Propeller wash and light both upset the pressure sensor that keeps a toy quadcopter level in height. A cover must let slow pressure changes through and keep gusts and light out.

It rests on a sticky frame, 10 mm square with a 4 mm square window over the sensor. Taking the frame's upper face as z = 0:

- The sensor's lid lies at z = -0.5 mm and must not be touched or contaminated.
- An aerial wire passes overhead, its underside at z = 3.75 mm. Leave it free.
- The cover weighs next to nothing, so falls of 1 m load only its bond.
- 200,000 a year.

Black open-cell foam does both jobs: air seeps through its pores, while a gust loses its speed in them and light is blocked. The colour matters, because pale foam of this thickness would let light through to the sensor. It is used dry, because an adhesive layer would close the pores and could creep onto the sensor. The frame below brings the glue.

The block is die cut from strip, 8 mm square with 0.5 mm corner radii. It overlaps the window by 2 mm on every side, which gives the bond its width, and it stays 1 mm inside the frame's edge, so a slightly crooked placement does no harm. A thickness of 3 mm makes the path through the foam long and still leaves 0.75 mm under the aerial.

CAD program (OpenSCAD, mm):

```openscad
// Barometer foam. Dry open-cell foam, stuck by its rim on the tape frame: the sensor breathes through it, out of draught and light.

$fn = 96;

FOAM_W = 8;
FOAM_T = 3;
FOAM_R = 0.5;

module foam() {
    linear_extrude(FOAM_T)
        offset(r = FOAM_R)
            square(FOAM_W - 2 * FOAM_R, center = true);
}

foam();
```
